A wall-hung cooler draws 120 m³/h of cabinet air through slots in its back plate. This part collects that air and hands it to a duct, apart from the room air. Dimensions are in mm: across from the centre line (right positive), up from the underside, out from the plate's rear face.

- Back plate: front face 1.2 out; slots ±105.5 across, 328 to 424.5 up; rivets (±128.5, 446.5), (-128.5, 342.5), (128.5, 402)
- Duct: takes over right of 1 across, below 390 up; its flange lies 32 out, with rivets at -6 across, 337.5 and 378 up
- Condenser: end plates at ±111 across, screws 23 out, 408 and 445 up; fins start 33 out
- Condenser and parts hung on it: 2 kg, centred 110 out
- Cover's roof: underside 459 up, with 6 mm foam to be squeezed 25 to 40%
- Bolt nuts: 11 wide, at ±132.5 across, 426 up
- 3,000 a year

The condenser's fins begin 33 mm from the wall, so the air has to be collected in a shallow box. Its front stands 32 mm out, which leaves 29.8 mm inside. About half the air crosses from the left: 60 m³/h through 131 x 29.8 mm is 4.3 m/s.

The back plate forms the fourth wall. The lower right quarter is left out, and there the duct takes over.

Galvanised DX51D, 1 mm thick, is laser-cut and folded. Seams of 0.2 mm at the corners and along the plate, and one of 1 mm between the top and the right side wall, are closed with sealant. Side flanges 25 mm wide take four rivets, and 14 mm notches in them clear the bolt nuts by 1.5 mm.

The top lies at 454.8 mm, so the cover squeezes its foam from 6 to 4.2 mm, or 30%. The side walls fit between the condenser's end plates and have 2.7 mm pilot holes for its screws. The hung weight pulls 2 x 9.81 x 87 / 37 = 46 N, shared by the two sides.

CAD program (CadQuery, mm):

```python
"""Plenum."""

import cadquery as cq

SHEET = 1
HEAVY = 1.2
SEAM = 0.2
RIVET_HOLE = 4.1
PILOT = 2.7
FLOAT_HOLE = 5.5
SIDES = (-1, 1)
HEIGHT = 460
LAP_Y = -HEAVY - SHEET
EDGE_Y = -HEAVY - SEAM
MOUNTS = [(s * 132.5, z) for s in SIDES for z in (21.5, 193, 426)]  # ISO 261 M6, for the cabinet wall
PLENUM_RIVETS = [(-128.5, 446.5), (128.5, 446.5), (-128.5, 342.5), (128.5, 402)]
DUCT_RIVETS = [(119.5, 337.5), (119.5, 378)]
INNER_RIVETS = [(-6, z) for _, z in DUCT_RIVETS]
PLENUM_X, PLENUM_Y, PLENUM_FOOT, PORT_TOP, CASING_TOP = 111, -32, 322, 386, HEIGHT - 5.2
DUCT_LEFT = 1
DUCT_TOP = 390
CONDENSER_SCREWS = [(-23, 408), (-23, 445)]


def flat(plane, outline, start, t=SHEET):
    """A flat piece of sheet."""
    return cq.Workplane(plane).workplane(offset=start).polyline(outline).close().extrude(t)


def bent(plane, corners, start, end, t=SHEET, closing=()):
    """A strip with square folds, its metal to the left of the corners. Closing legs are wider, to shut a box's seams."""
    points = [cq.Vector(*c) for c in corners]
    ways = [(b - a).normalized() for a, b in zip(points, points[1:])]
    # The inner bend radius is the sheet's thickness
    setbacks = [0, *[2 * t if u.cross(v).z > 0 else t for u, v in zip(ways, ways[1:])], 0]
    legs = []
    for i, way in enumerate(ways):
        a, b = points[i] + way * setbacks[i], points[i + 1] - way * setbacks[i + 1]
        left = cq.Vector(-way.y, way.x) * t
        legs.append([(p.x, p.y) for p in (a, b, b + left, a + left)])

    profile = cq.Workplane(plane).workplane(offset=start).moveTo(*legs[0][0]).lineTo(*legs[0][1])
    for leg in legs[1:]:
        profile = profile.tangentArcPoint(leg[0], relative=False).lineTo(*leg[1])
    profile = profile.lineTo(*legs[-1][2]).lineTo(*legs[-1][3])
    for leg in legs[-2::-1]:
        profile = profile.tangentArcPoint(leg[2], relative=False).lineTo(*leg[3])
    strip = profile.close().extrude(end - start)

    for i in closing:
        strip = strip.union(flat(plane, legs[i], start - t + SEAM, end - start + 2 * (t - SEAM)))
    return strip


x, top, foot, edge = PLENUM_X, CASING_TOP - 2 * SHEET, PLENUM_FOOT + 2 * SHEET, DUCT_LEFT + SHEET
part = (
    bent("XY", [(-x - 25, LAP_Y), (-x, LAP_Y), (-x, PLENUM_Y), (edge, PLENUM_Y)], foot, top, closing=[1])
    .union(bent("XY", [(0, PLENUM_Y), (x, PLENUM_Y), (x, LAP_Y), (x + 25, LAP_Y)], DUCT_TOP + SEAM, top))
    .union(bent("YZ", [(EDGE_Y, CASING_TOP), (PLENUM_Y, CASING_TOP), (PLENUM_Y, PORT_TOP)], 2 * SHEET - x, x - 2 * SHEET, closing=[0]))
    .union(bent("YZ", [(PLENUM_Y, PORT_TOP), (PLENUM_Y, PLENUM_FOOT), (EDGE_Y, PLENUM_FOOT)], 2 * SHEET - x, DUCT_LEFT - SHEET, closing=[1]))
    .cut(cq.Workplane("XZ").pushPoints(MOUNTS).rect(14, 14).extrude(-LAP_Y))
    .cut(cq.Workplane("XZ").pushPoints(INNER_RIVETS).slot2D(FLOAT_HOLE, RIVET_HOLE).extrude(-PLENUM_Y))
    .cut(cq.Workplane("XZ").pushPoints(PLENUM_RIVETS).circle(RIVET_HOLE / 2).extrude(-PLENUM_Y))
    .cut(cq.Workplane("YZ").pushPoints(CONDENSER_SCREWS).circle(PILOT / 2).extrude(PLENUM_X, both=True))
)

result = part
```
